- Moving half of a drone arm's fold hinge.
- Datum: on the arm's axis, level with the pin. x runs outward, y toward the folding side.
- The fixed fork is 22.2 mm wide with its floor at x = -14 and its cheeks, 50 mm across, ending at x = 11. A 6 mm pin runs through it along z at y = 14.
- Arm folds by hand and stays where it is put: the four side arms level, by about 104 degrees, nose and tail downward, by about 86. A rubber washer, 13 mm across and 3 mm thick, works on each side of the pin joint.
- A locking sleeve, bore 50.1 mm and thread M50 x 2, covers x = -30 to 38 when shut and frees in eight turns.
- Carbon arm tube, 40 mm outside, starts at x = 20. It comes drilled 4 mm right through along y at x = 48 and 70.
- A 13 mm bundle of leads passes through and must survive folding.
- Locked bending: 127 N m at the pin.
- Grit, spray, washing.
- 1,800 a year.

Most of it is round about the arm's axis, so it is turned from 6061-T6 and the tongue is milled afterwards. It is black anodised against spray.

The tongue is 22 mm thick and butts on the fork's floor when open. Its heel is rounded about the pin so that it can swing. Pockets 15 mm wide and 2.4 mm deep squeeze the washers by a sixth, which gives the friction. It comes to about 5 N m: enough for a folded arm, but not for nose or tail near level, where motor and controller (0.99 kg at 493 mm) and tube (0.19 kg at 280 mm) alone pull 5.3 N m. Mount and propeller (about 0.6 kg at 493 mm) and spray gear (about 0.3 kg at 422 mm) add some 4 N m, which makes over 9. A harder squeeze can't hold that: a quarter, about the most that such rubber bears for long, would give some 7.5 N m. A wider washer has no room, since its pocket already ends 1 mm from the tongue's edge. These two arms drop once the sleeve is drawn back, so they must be held by hand until they hang, and when raised again until the sleeve is screwed shut; a label on the arm must say both. So "stays where it is put" isn't met for nose and tail, and no cure lies within this joint. The lead engineer must choose: accept that these two are held by hand, or have a stay added outside the hinge to carry them.

The M50 x 2 thread runs from x = 18 to 34: 16 mm, eight turns. Beyond it the body drops to 46 mm, so the freed sleeve slides on outward.

The tube is bonded 60 mm deep, with holes for short cross pins that leave the middle of its bore clear. Past the sleeve the 2.9 mm wall sees about 30 MPa. A 16 mm bore carries the leads and continues as a groove round the heel, so they bend at 16.5 mm radius and aren't pinched. Each fold also draws about 26 mm of the bundle over the bore's inner edge at x = 20. A sharp edge would chafe it there, so this one is rounded to 1.5 mm.

The part in CadQuery (millimetres):

```python
"""Hinge knuckle."""

import cadquery as cq

LEAD_IN = 0.5
SLIP = 0.2
HINGE_D = 50
PIN_D = 6
PIN_Y = 14
JAW = 14
TONGUE = 22
LOCK_FROM = 18
LOCK_RELIEF = 47
KNUCKLE_SHOULDER, KNUCKLE_D, KNUCKLE_END, KNUCKLE_FLOOR, KNUCKLE_BORE = 34, 46, 80, 20, 16
CROSS_PINS, CROSS_PIN = (48, 70), (4, 8)  # from both sides: the tube's bore stays clear for the leads
RUNNING, PRESS = 0.1, 0.02
MOUTH = 1.5  # the bore's chamfer at the heel, and its radius at the tube's end, where the leads slide
DRUM_Y = 18  # a groove in the heel turns the leads about this place, at 16.5 radius
BRAKE_POCKET = (15, 2.4)
TUBE_D = 40

r, out, seat, bore = HINGE_D / 2, KNUCKLE_D / 2, (TUBE_D + SLIP) / 2, KNUCKLE_BORE / 2
w = TONGUE / 2


def groove_section(plane):
    """The bore's round, open to one side."""
    return (
        plane.moveTo(0, bore)
        .threePointArc((bore, 0), (0, -bore))
        .lineTo(-JAW, -bore)
        .lineTo(-JAW, bore)
        .close()
    )


def lead_groove():
    """The bore runs on round the heel, open to the outside."""
    bend = groove_section(cq.Workplane("YZ")).revolve(90, (DRUM_Y, 0), (DRUM_Y, -1))
    run_out = groove_section(cq.Workplane("XZ", origin=(-DRUM_Y, DRUM_Y, 0))).extrude(-JAW)
    below = cq.Workplane("XZ").rect(4 * r, 4 * r).extrude(2 * r)
    return bend.union(run_out).cut(below)


part = (
    cq.Workplane("XY")
    .moveTo(-JAW, bore + MOUTH)
    .lineTo(MOUTH - JAW, bore)
    .lineTo(KNUCKLE_FLOOR - MOUTH, bore)
    .tangentArcPoint((KNUCKLE_FLOOR, bore + MOUTH), relative=False)
    .lineTo(KNUCKLE_FLOOR, seat)
    .lineTo(KNUCKLE_END - LEAD_IN, seat)
    .lineTo(KNUCKLE_END, seat + LEAD_IN)
    .lineTo(KNUCKLE_END, out - 1.5)
    .lineTo(KNUCKLE_END - 4, out)
    .lineTo(KNUCKLE_SHOULDER, out)
    .lineTo(KNUCKLE_SHOULDER, r - 1.4)
    .lineTo(KNUCKLE_SHOULDER - 1.4, r)
    .lineTo(LOCK_FROM, r)
    .lineTo(LOCK_FROM, LOCK_RELIEF / 2)
    .lineTo(JAW, LOCK_RELIEF / 2)
    .lineTo(JAW, r)
    .lineTo(LEAD_IN - JAW, r)
    .lineTo(-JAW, r - LEAD_IN)
    .close()
    .revolve(360, (0, 0, 0), (1, 0, 0))
)

beside = [(-JAW - 1, w - LEAD_IN - 1), (LEAD_IN - JAW, w), (JAW, w), (JAW, r + 1), (-JAW - 1, r + 1)]
cheek = cq.Workplane("XZ").polyline(beside).close().extrude(r + 1, both=True)
part = part.cut(cheek).cut(cheek.mirror("XY"))

# the heel is rounded about the pin
pin_axis = cq.Workplane("XY", origin=(0, PIN_Y, 0))
heel = (
    pin_axis.moveTo(-JAW - 2, 0)
    .rect(JAW + 2, JAW + 2, centered=False)
    .extrude(r, both=True)
    .cut(cq.Workplane("XY", origin=(0, PIN_Y, 0)).circle(JAW - RUNNING).extrude(r + 1, both=True))
)
part = part.cut(heel).cut(lead_groove())

for s in (1, -1):
    pocket = (
        cq.Workplane("XY", origin=(0, PIN_Y, s * w))
        .circle(BRAKE_POCKET[0] / 2)
        .extrude(-s * BRAKE_POCKET[1])
    )
    part = part.cut(pocket)

pin_hole = cq.Workplane("XY", origin=(0, PIN_Y, 0)).circle((PIN_D + 0.05) / 2).extrude(w, both=True)
cross_holes = (
    cq.Workplane("XZ")
    .pushPoints([(x, 0) for x in CROSS_PINS])
    .circle((CROSS_PIN[0] - PRESS) / 2)
    .extrude(out + 1, both=True)
)

result = part.cut(pin_hole).cut(cross_holes)
```
